- Where a flat lead leaves a small plastic case, this part must hold it, protect it from the edge and keep dust out.
- Lead: three round cores side by side, 3.9 x 1.3 mm in all, soldered to a board inside.
- Case wall: 1.35 mm thick. Datum: its inner face, at the centre of a notch 5.6 wide and 3.2 high.
- The notch is split: one case half forms its top, and the other closes from below under screw force.
- The board's edge lies 1.4 mm inside the wall.
- The case is tilted through a tight opening, so little may stand outside.
- The lead is threaded in before soldering. Users tug at it and bend it.
- 200,000 a year.

The closing case can do the gripping, so the part only has to be soft and slightly too high. The neck is 3.6 mm in a 3.2 mm notch. The 0.4 mm squeeze works on the 2.3 mm of rubber above and below the ribbon, 17 to 18 %, and shuts the slot on the cores. Until then the ribbon can slide through.

TPE is soft enough for this and runs on ordinary moulding machines without curing.

A flange on each side of the wall, 0.9 mm thick and 0.6 mm larger all round than the notch, takes a pull or a push and covers the gap. The inner one leaves 0.5 mm to the board. Outside, a tapered sleeve of 2.2 mm spreads the bend, and the part stands out 3.1 mm in all. The slot ends in a funnel there, which makes threading easy. A slide in the mould forms slot and funnel.

The model, in CadQuery:

```python
"""Grommet. Along x from the inner face of the wall; the ribbon is gripped in its slot."""

import cadquery as cq

SHELL_WALL = 1.35
DRAFT = 0.5
LEAD_IN = 0.3
CORE_D = 1.3
NECK_W, NECK_H, FLANGE, FLANGE_T, SLEEVE_L = 5.6, 3.2, 0.6, 0.9, 2.2
GROMMET_L = SHELL_WALL + 2 * FLANGE_T + SLEEVE_L
RIBBON_SLOT = 3 * CORE_D + 0.1, CORE_D  # the ribbon slides through it from the funnel in the sleeve's end
NECK_SQUEEZE = 0.4  # the neck is higher than its notch, and the bottom cover presses it shut on the ribbon by 18 %


def ribbon_slot():
    """The way of the ribbon through the grommet, which widens toward a funnel in the sleeve's end."""
    slot = (
        cq.Workplane("YZ")
        .workplane(offset=-FLANGE_T)
        .slot2D(*RIBBON_SLOT)
        .extrude(GROMMET_L, taper=-DRAFT)
    )
    funnel = (
        cq.Workplane("YZ")
        .workplane(offset=GROMMET_L - FLANGE_T - 2 * LEAD_IN)
        .slot2D(*RIBBON_SLOT)
        .extrude(2 * LEAD_IN, taper=-28)
    )
    return slot.union(funnel)


neck = cq.Workplane("YZ").rect(NECK_W, NECK_H + NECK_SQUEEZE).extrude(SHELL_WALL)
flange = (
    cq.Workplane("YZ")
    .rect(NECK_W + 2 * FLANGE, NECK_H + 2 * FLANGE)
    .extrude(FLANGE_T)
    .edges("|X")
    .fillet(FLANGE)
)
sleeve = (
    cq.Workplane("YZ")
    .workplane(offset=SHELL_WALL + FLANGE_T)
    .placeSketch(cq.Sketch().rect(NECK_W + 0.4, NECK_H + 0.2).vertices().fillet(FLANGE))
    .extrude(SLEEVE_L, taper=6)
)

result = (
    neck
    .union(flange.translate((-FLANGE_T, 0, 0)))
    .union(flange.translate((SHELL_WALL, 0, 0)))
    .union(sleeve)
    .cut(ribbon_slot())
)
```
